- Closes the operator's end of a pallet vehicle, 1600 mm wide, and turns both corners.
- Heights from the floor: lower edge 30 mm, at the underside of a floor plate with 38.1 mm corner radii; upper edge 478.1 mm, under a guide rail.
- The side panels begin 80 mm behind the front face.
- A flush door, 1154 x 204 mm, is centred at 199 mm height.
- Stop buttons sit in recessed cups of 62 mm bore, at 283 mm height and 727 mm either side of the middle.
- Behind one corner, a speaker 70 mm across faces out at 45 degrees, its axis 130 mm up.
- The frame carries the load; people lean on the panel and push it, about 500 N.
- 50 needed yearly, for dry halls.

One sheet wraps the whole end, so the only upright seams are those to the side panels, 80 mm round each corner. It is 1.9 mm DC01, which rolls easily and welds well to the frame behind it. The corners have a 40 mm outer radius, which lays the sheet against the floor plate's 38.1 mm.

All openings are laser cut in the flat. The door's is 1160 x 210 mm, for a 3 mm gap all round. The button holes are 62 mm, level with their cups, and end 2 mm before the bend begins.

Seven slots, 3.5 mm high at 9.5 mm pitch, let the speaker sound to the front and the side at once. They run 3 mm past the curve at both ends.

Cut edges are broken 0.3 mm by hand, because people touch them. Then the skin is welded in and powder coated.

CAD program (CadQuery, mm):

```python
"""Front skin."""

import cadquery as cq

SKIN = 1.9
EDGE_BREAK = 0.3  # sheets in reach of a hand that are too large to tumble are dressed with a flap disc before they are welded or coated
LENGTH, WIDTH, CORNER = 1400, 1600, 40
SKIRT = 30  # ground clearance
TOP = 480
MOUTH = 620  # half the opening that the load passes
SKIN_TOP = TOP - SKIN
VENT_COUNT, VENT_Z, VENT_PITCH, VENT_H, VENT_RUN = 7, 102, 9.5, 3.5, 3
BUTTON_Y = 727
BUTTON_Z = 283
WELL_D = 62
DOOR_W, DOOR_H, DOOR_Z, DOOR_GAP = 1154, 204, 199, 3


def end_wrap():
    """The plan section of an end skin: its outer face on x = 0, its two ears toward +X."""
    ear = LENGTH / 2 - MOUTH
    side, bend = WIDTH / 2, WIDTH / 2 - CORNER
    return (
        cq.Workplane("XY", origin=(0, 0, SKIRT))
        .moveTo(ear, side)
        .lineTo(CORNER, side)
        .tangentArcPoint((0, bend), relative=False)
        .lineTo(0, -bend)
        .tangentArcPoint((CORNER, -side), relative=False)
        .lineTo(ear, -side)
        .lineTo(ear, -side + SKIN)
        .lineTo(CORNER, -side + SKIN)
        .tangentArcPoint((SKIN, -bend), relative=False)
        .lineTo(SKIN, bend)
        .tangentArcPoint((CORNER, side - SKIN), relative=False)
        .lineTo(ear, side - SKIN)
        .close()
    )


def front_skin_blank():
    reach = CORNER + VENT_RUN
    door = (
        cq.Workplane("YZ")
        .center(0, DOOR_Z)
        .rect(DOOR_W + 2 * DOOR_GAP, DOOR_H + 2 * DOOR_GAP)
        .extrude(SKIN)
        .edges("|X")
        .fillet(2)
    )
    wells = (
        cq.Workplane("YZ")
        .pushPoints([(-BUTTON_Y, BUTTON_Z), (BUTTON_Y, BUTTON_Z)])
        .circle(WELL_D / 2)
        .extrude(SKIN)
    )
    vents = (  # speaker slots round the corner
        cq.Workplane("XY")
        .pushPoints([(0, -WIDTH / 2, VENT_Z + k * VENT_PITCH) for k in range(VENT_COUNT)])
        .box(2 * reach, 2 * reach, VENT_H)
    )
    return end_wrap().extrude(SKIN_TOP - SKIRT).cut(door).cut(wells).cut(vents)


def is_rim(edge):
    """True for the edges of the sheet's two sides, not those across its thickness or along its bends."""
    if edge.geomType() != "LINE":
        return True
    if abs(edge.Length() - SKIN) < 1e-3:
        return False
    box, c = edge.BoundingBox(), edge.Center()
    upright = box.zlen > 1 and box.xlen < 0.01 and box.ylen < 0.01
    on_bend = abs(c.x - CORNER) < 1e-3 or abs(abs(c.y) - (WIDTH / 2 - CORNER)) < 1e-3
    return not (upright and on_bend)


result = front_skin_blank().edges().filter(is_rim).chamfer(EDGE_BREAK)
```
